This housing tilts at the end of a robot's forearm and contains the last axis's motor. Origin: wrist centre; x along the tool, y along the tilt axis.

- Tilt reducer, at y −35: 70 mm output brim, eight M3 on 64 mm.
- Its hollow shaft needs a 20 × 27 × 4 bearing at y −40 to −36, then a wave washer 1.5 mm high, a 20 × 25 × 3 seal and the 23 mm head of a cable sleeve, ending at y −26.5.
- Front, x 38: tool drive with 55.8 mm spigot, M4 at y ±17, z ±38. Its motor is 40 mm square back to x −48; from there a 34.4 mm round cap, chamfered 2 mm, reaches to x −66.
- A lid closes the side at y 32, with six M3: at x 32.5 and −24, z ±38.5, and at x −69.5, z ±19.
- 6 mm stop pin at x −31.1, z −31.1; 4 mm zero pin at x 0, z 49.

Peak torque is 16 N m about the tilt axis. Dry cell, 400 a year.

Motor and leads need a hollow box that is open for fitting, so I cast it in A356-T6 with one whole side left to the lid. The mould parts near that seam. The room widens towards it, so it draws without undercuts.

Walls are about 4 mm, and 8.5 mm at the front, where the M4 threads are. The tilt side is 11.5 mm thick, because bearing, washer, seal and sleeve lie in line there and are bored in one setting. A 32 mm snout carries the bearing 5 mm into the reducer and leaves 2.5 mm of wall round it.

The M4 screws at z ±38 ask for the 88 mm height. A 56 mm bore takes the tool drive's spigot. The stop pin sits in a reamed hole at 44 mm radius, where 16 N m is 360 N. A lug on top holds the zero pin's hole. Joint faces are milled and the rest is painted.

The lid's two rear screws stand in cast bosses beside the motor's cap. As thick as the bosses at x −24, which is 10.4 mm at the cap's height, they would run 0.05 mm into the cap's chamfer, where a raw casting needs air. So these two are 2 mm thinner, 7 mm at the parting and 9.5 mm at the floor, which leaves a gap of 0.95 mm, and 2 mm of metal round the M3 threads.

The model, in build123d:

```python
"""Wrist."""

from functools import cache
from math import acos, cos, radians, sin, tan
from typing import NamedTuple
from build123d import *

X, Y, Z = Vector(1, 0, 0), Vector(0, 1, 0), Vector(0, 0, 1)
PITCH = {3: 0.5, 4: 0.7, 5: 0.8, 6: 1, 8: 1.25, 10: 1.5}
CLEARANCE = {3: 3.4, 4: 4.5, 5: 5.5, 6: 6.6}
DRAFT = tan(radians(1.1))  # on cast and moulded walls that look square
STOCK = 2.5  # on cast faces that are machined
PLAY = 0.04  # off a spigot
BEARING_FIT = 0.01  # a bearing is so tight on its ground shaft, and so free in its housing
LEAD_IN = 0.5
ZERO_D = 4


class Holes(NamedTuple):
    """Equal holes from their mouths; way points out of the piece. kind: drill, tap, ream or flat."""

    points: list
    way: Vector
    d: float
    depth: float
    kind: str = "drill"
    through: bool = True

    @property
    def drilled(self):
        """Depth of the full drilled diameter."""
        return self.depth + (0 if self.through else {"tap": 1.6 * PITCH.get(self.d, 0), "ream": 0.6}.get(self.kind, 0))

    @property
    def drill(self):
        return round(self.d - {"tap": PITCH.get(self.d, 0), "ream": 0.2}.get(self.kind, 0), 2)


class Bolts(NamedTuple):
    """Equal screws. The points lie on the joint face, way points to the heads, grip is what they clamp."""

    points: list
    way: Vector
    m: int
    length: int
    grip: float
    standard: str = "ISO4762"

    def tapped(self, through=0):
        return Holes(self.points, self.way, self.m, through or self.length - self.grip + 1.6 * PITCH[self.m], "tap", bool(through))

    def clear(self, extra=0):
        return Holes([p + self.way * (self.grip + extra) for p in self.points], self.way, CLEARANCE[self.m], self.grip + extra)

    def sunk(self, d, depth):
        """Counterbores or spot faces for the heads."""
        return Holes([p + self.way * (self.grip + depth) for p in self.points], self.way, d, depth, "flat", False)

    def on(self, plane):
        return self._replace(points=[plane.from_local_coords(p) for p in self.points], way=plane.from_local_coords(self.way) - plane.origin)


class Seat(NamedTuple):
    """A round recess about the plane's z, from top down to floor; an island may stand in it.

    A fitted one has a lead-in, which is on the island if there is one; a snout is an island that leaves it on the recess.
    """

    plane: Plane
    d: float
    top: float
    floor: float
    fitted: bool = False
    island: float = 0
    snout: float = 0
    lead: float = LEAD_IN
    fine: bool = False


def at_y(y, points):
    return [Vector(x, y, z) for x, z in points]


def at_z(z, points):
    return [Vector(x, y, z) for x, y in points]


def polar(r, angle):
    return r * cos(radians(angle)), r * sin(radians(angle))


def circle(pcd, count, phase=0):
    return [polar(pcd / 2, phase + 360 * k / count) for k in range(count)]


def box(u0, u1, v0, v1):
    return [(u0, v0), (u1, v0), (u1, v1), (u0, v1)]


def both_v(points):
    return [*points, *[(u, -v, *rest) for u, v, *rest in reversed(points) if v]]


def level(axis, height):
    """The plane across X, Y or Z at that height, with (y, z), (x, z) or (x, y) on it; or above a plane."""
    if isinstance(axis, Plane):
        return axis.offset(height)
    return Plane.YZ.offset(height) if axis is X else Plane.XZ.offset(-height) if axis is Y else Plane.XY.offset(height)


def flipped(plane):
    return Plane(plane.origin, plane.x_dir, -plane.z_dir)


class Reducer(NamedTuple):
    """A flat strain wave unit. z runs from the circular spline's face to the flexspline's brim."""

    size: int
    outer: float
    inner: float
    teeth: float
    length: float
    outer_pcd: float
    inner_pcd: float
    count: int
    m: int
    phase: float  # of the inner bolt circle
    outer_phase: float
    cam_width: float
    grams: int

    def inner_bolts(self, length, grip):
        return Bolts(at_z(0, circle(self.inner_pcd, self.count, self.phase)), -Z, self.m, length, grip)

    def outer_bolts(self, length):
        return Bolts(
            at_z(self.length, circle(self.outer_pcd, self.count, self.outer_phase)), -Z, self.m, length, self.length - RING_SETBACK
        )


class WaveWasher(NamedTuple):
    """The spring behind a bearing's outer ring, with its free and fitted heights and its force as fitted."""

    bore: float
    strip: float
    waves: int
    free: float
    fitted: float
    newtons: int


class Hollow(NamedTuple):
    """A hollow input shaft on two bearings, with a belt at its near end and a cable sleeve through it."""

    reducer: Reducer
    bearing: tuple
    bore: float
    sleeve: tuple  # outside, bore and head
    wall: float  # that the sleeve stands in
    pulley: str
    hub_end: float  # z of the pulley's outer face
    flat: float  # length of the two flats for its set screws
    seal: tuple
    snout: float  # how far the far bearing's housing reaches into the flexspline
    cam_bore: float
    cam_hub: tuple  # the wave generator's own: outside, length, and the size of its set screws
    spring: WaveWasher

    @property
    def cam_screws(self):
        _, length, m = self.cam_hub
        return set_screws(self.cam_bore / 2 - SHAFT_FLAT, FLAT_WAYS, CAM_START + self.reducer.cam_width + length / 2, m, m)


def set_screws(tip, ways, z, m, length):
    return [Bolts([way * tip + Z * z], way, m, length, length, "ISO4026") for way in ways]


RING_SETBACK = 4
CAM_START = 1
SHAFT_FLAT, FLAT_WAYS = 0.3, [X, -Y]
SIZE_14 = Reducer(14, 70, 49, 35.5, 18, 64, 43, 8, 3, 22.5, 22.5, 6, 340)
WRIST_HOLLOW = Hollow(
    SIZE_14, (20, 27, 4), 16, (15.2, 14, 23), 9.5, "Wrist pulley", -24, 6, (20, 25, 3), 5, 22, (28, 5, 3),
    WaveWasher(22.8, 0.3, 3, 3.2, 1.5, 30)
)
SEAL_GAP, SEAL_LEAD, SLEEVE_LEDGE, SLEEVE_FLARE, SNOUT = 0.5, 0.2, 1, 2.5, 32
SHAFT_PAST = 0.7  # a shaft ends so far behind the seal in a snout, so that its cone has passed the lip
J5_FACE = -53
J6_FACE = 44
J5_PLANE = Plane((0, J5_FACE, 0), Z, Y)
J6_PLANE = Plane((J6_FACE, 0, 0), Z, X)
WRIST_OUTER = SIZE_14.outer_bolts(20)


def spring_floor(hollow):
    """The wave washer's seat, from the joint face on the sleeve's side."""
    return hollow.snout - hollow.bearing[2] - hollow.spring.fitted


def snout_seal_floor(hollow):
    return spring_floor(hollow) - SEAL_GAP - hollow.seal[2]


def sleeve_head(hollow):
    """Its two faces, from the joint face: it lies behind the wave washer and, in a snout, behind the seal and the shaft's end."""
    return (snout_seal_floor(hollow) - SHAFT_PAST if hollow.snout else spring_floor(hollow)) - SEAL_GAP, SLEEVE_LEDGE - hollow.wall


def sleeve_side_seats(plane, hollow):
    """For the other bearing with its wave washer, for the seal of a snout, for the sleeve's head, and the cables' way."""
    washer, ledge = spring_floor(hollow), sleeve_head(hollow)[1]
    seal = snout_seal_floor(hollow) if hollow.snout else washer
    return [
        Seat(plane, hollow.bearing[1] + BEARING_FIT, hollow.snout, washer, True),
        *[Seat(plane, hollow.seal[1], washer, seal, True, lead=SEAL_LEAD)] * bool(hollow.snout),
        Seat(plane, hollow.sleeve[2], seal, ledge, True, lead=SEAL_LEAD),
        Seat(plane, hollow.sleeve[1] + 2 * SLEEVE_FLARE + 2, ledge, -hollow.wall - 3)
    ]


def output_seats(plane, top):
    """For the tilt reducer: the snout's face, the pilot for the flexspline's brim, and the seats in the snout."""
    face, snout = flipped(plane.offset(SIZE_14.length)), WRIST_HOLLOW.snout
    return [
        Seat(face, SNOUT + 8, snout + STOCK + 0.5, snout), Seat(face, SIZE_14.outer + PLAY, top, 0, True, snout=SNOUT),
        *sleeve_side_seats(face, WRIST_HOLLOW)
    ]


J5_STOP_R = 44
J5_STOP_AT = 225
J5_STOP_PIN = (6, 14)
J5_ZERO = (0, 49)
WRIST_FRONT = 38
WRIST_SIDE = -37
WRIST_SEAM = 32
WRIST_FLOOR = -25.5
WRIST_WALL = 4
WRIST_BACK, WRIST_HALF = -76, 44
WRIST_PLAN = [(60, 60), (-90, 60), (-90, -6), (-56, -40), (60, -40)]
WRIST_LUG = [(-13, 42), (-5, 53.5), (5, 53.5), (13, 42)]
WRIST_SCREWS = both_v([(32.5, 38.5), (-24, 38.5), (-69.5, 19)])
WRIST_LID_BOLTS = Bolts(at_y(WRIST_SEAM, WRIST_SCREWS), Y, 3, 10, 4.5)
WRIST_ZERO = Holes(at_y(WRIST_SEAM, [J5_ZERO]), Y, ZERO_D, 19, "ream")
WRIST_J5 = output_seats(J5_PLANE, J5_FACE + SIZE_14.length - WRIST_SIDE)
WRIST_SIDE_SEAT = Seat(level(Y, WRIST_SIDE), 156, 5, 0, island=SNOUT + 8)
J5_PIN_HOLE = Holes(at_y(WRIST_SIDE, [polar(J5_STOP_R, J5_STOP_AT)]), -Y, J5_STOP_PIN[0], 7.5, "ream", False)
J6_SPIGOT = 56
WRIST_BORE = Seat(J6_PLANE, J6_SPIGOT, WRIST_FRONT - J6_FACE, -24, True)
J6_PLATE_BOLTS = Bolts(at_z(WRIST_FRONT - J6_FACE, box(-38, 38, -17, 17)), Z, 4, 12, J6_FACE - WRIST_FRONT)


def grown(points, by, r=0):
    """A polygon moved outward, as (u, v, corner radius); the radii that its points give grow with it."""
    corners = [Vector(*p[:2]) for p in points]
    hand = 1 if sum(a.cross(b).Z for a, b in zip(corners, corners[1:] + corners[:1])) > 0 else -1
    out = []
    for before, p, after, given in zip(corners[-1:] + corners, corners, corners[1:] + corners[:1], points):
        a, b = (p - before).normalized(), (after - p).normalized()
        at = p + (a + b).cross(Z) * (hand * by / (1 + a.dot(b)))
        convex = 1 if a.cross(b).Z * hand > 0 else -1
        out.append((at.X, at.Y, max(given[2] + by * convex, 0) if len(given) > 2 else r))
    return out


def outline(points, r=0, by=0):
    """A closed run of lines with rounded corners, in XY."""
    points = grown(points, by, r)
    corners, ends = [Vector(*p[:2]) for p in points], []
    for before, p, after, (_, _, radius) in zip(corners[-1:] + corners, corners, corners[1:] + corners[:1], points):
        a, b = (before - p).normalized(), (after - p).normalized()
        half = acos(a.dot(b)) / 2
        if radius < 0.05 or half > radians(87.5):
            ends.append((p,))
        else:
            ends.append(
                (p + a * (radius / tan(half)), p + (a + b).normalized() * (radius / sin(half) - radius), p + b * (radius / tan(half)))
            )
    edges = []
    for here, there in zip(ends, ends[1:] + ends[:1]):
        if len(here) > 1:
            edges.append(Edge.make_three_point_arc(*here))
        edges.append(Edge.make_line(here[-1], there[0]))
    return Wire(edges)


def sketch(points, r=0, plane=Plane.XY, by=0):
    return plane * Face(outline(points, r, by))


def prism(axis, points, low, high, r=0, by=0):
    return Solid.extrude(sketch(points, r, level(axis, low), by), level(axis, high).origin - level(axis, low).origin)


def tapered(axis, points, steps, r=0):
    """A loft through one outline at several (height, growth)."""
    return Solid.make_loft([level(axis, height) * outline(points, r, by) for height, by in steps], ruled=True)


def drafted(axis, points, low, high, parting, r=0, by=0, draft=DRAFT):
    """A prism that is widest at the parting."""
    low, high = sorted((low, high))
    return tapered(axis, points, [(h, by - abs(h - parting) * draft) for h in sorted({low, high, min(max(parting, low), high)})], r)


def rod(axis, at, d, low, high, d_high=None):
    start, end = (level(axis, h).from_local_coords(at) for h in (low, high))
    plane = Plane(start, z_dir=end - start)
    return Solid.make_cone(d / 2, d_high / 2, abs(high - low), plane) if d_high else Solid.make_cylinder(d / 2, abs(high - low), plane)


def chamfered(profile):
    """(r, z) points; a third number is a chamfer at that corner."""
    out = []
    for before, p, after in zip(profile[-1:] + profile, profile, profile[1:] + profile[:1]):
        at = Vector(*p[:2])
        cut = [at + (Vector(*q[:2]) - at).normalized() * p[2] for q in (before, after)] if len(p) > 2 and p[2] else [at]
        out += [(round(c.X, 4), round(c.Y, 4)) for c in cut]
    return out


def section(profile):
    """Half section of a turned piece, to revolve about Z."""
    return sketch(chamfered(profile), plane=Plane.XZ)


def turned(profile, plane=Plane.XY):
    return plane * Solid.revolve(section(profile), 360, Axis.Z)


def hole_tools(holes):
    """Blind holes end in a 140 degree point."""
    r, core, depth = holes.d / 2, holes.drill / 2, holes.drilled
    end = [(r, -holes.depth)]
    if not holes.through and holes.kind != "flat":
        end += [(core, -holes.depth), (core, -depth)] * (core < r) + [(0, -depth - core * tan(radians(20)))]
    else:
        end.append((0, -depth))
    tool = turned([(0, 0), (r, 0), *end])
    return [tool.moved(Plane(p, z_dir=holes.way).location) for p in holes.points]


def drill(*groups):
    for holes in groups:
        add(hole_tools(holes), mode=Mode.SUBTRACT)


def bore(*seats):
    for seat in seats:
        r, island, c = seat.d / 2, (seat.island or seat.snout) / 2, seat.lead * seat.fitted
        top = max(seat.top, WRIST_HOLLOW.snout + STOCK) if seat.snout else seat.top + 0.01
        outer = [(r, seat.top - c), (r + c, seat.top), (r + c, top)] if c and not seat.island else [(r, seat.top)]
        inner = [(island - c, seat.top), (island, seat.top - c)] if c and seat.island else [(island, outer[-1][1])]
        add(turned([(island, seat.floor), (r, seat.floor), *outer, *inner], seat.plane), mode=Mode.SUBTRACT)


def cut(*solids):
    add(list(solids), mode=Mode.SUBTRACT)


def keep(solid):
    add(solid, mode=Mode.INTERSECT)


def face_off(plane):
    """Takes away all that stands above the plane."""
    split(bisect_by=plane, keep=Keep.BOTTOM)


def wrist_outline(front, r=3):
    return both_v([(WRIST_BACK, 20, 16), (-48, WRIST_HALF, 16), (front, WRIST_HALF, r)])


@cache
def wrist_blank():
    parting = WRIST_SEAM + STOCK
    with BuildPart() as blank:
        add(drafted(Y, wrist_outline(WRIST_FRONT + STOCK), WRIST_SIDE - STOCK, parting, parting, by=0.6))
        keep(prism(Z, WRIST_PLAN, -60, 60, 8))
        add(drafted(Y, WRIST_LUG, 14, parting, parting, 3))
        add(rod(WRIST_J5[0].plane, (0, 0), SNOUT + 2 * STOCK + 0.5, 0, WRIST_HOLLOW.snout + STOCK, SNOUT + 2 * STOCK))
    return blank.part.solid()


@cache
def wrist_room():
    parting = WRIST_SEAM + STOCK
    with BuildPart() as room:
        add(drafted(Y, wrist_outline(WRIST_FRONT - 5, 8), WRIST_FLOOR, parting + 20, parting, by=0.5 - WRIST_WALL, draft=1.4 * DRAFT))
        keep(prism(Z, WRIST_PLAN, -60, 60, 6, -WRIST_WALL))
        # Bosses for the lid's screws; the rear two are thinner, to clear the motor's cap
        bosses = [(p, 7 if p[0] < -60 else 9) for p in WRIST_SCREWS if p[0] < 0]
        cut(*[rod(Y, p, d, parting, WRIST_FLOOR - 1, d + 2.5) for p, d in bosses])
    return room.part.solid()


with BuildPart() as wrist:
    add(wrist_blank())
    cut(wrist_room())
    for plane in (level(X, WRIST_FRONT), flipped(level(Y, WRIST_SEAM))):
        face_off(plane)
    bore(WRIST_SIDE_SEAT, *WRIST_J5, WRIST_BORE)
    drill(WRIST_OUTER.on(J5_PLANE).tapped(), J5_PIN_HOLE, WRIST_ZERO, WRIST_LID_BOLTS.tapped(), J6_PLATE_BOLTS.on(J6_PLANE).tapped())

result = wrist.part
```
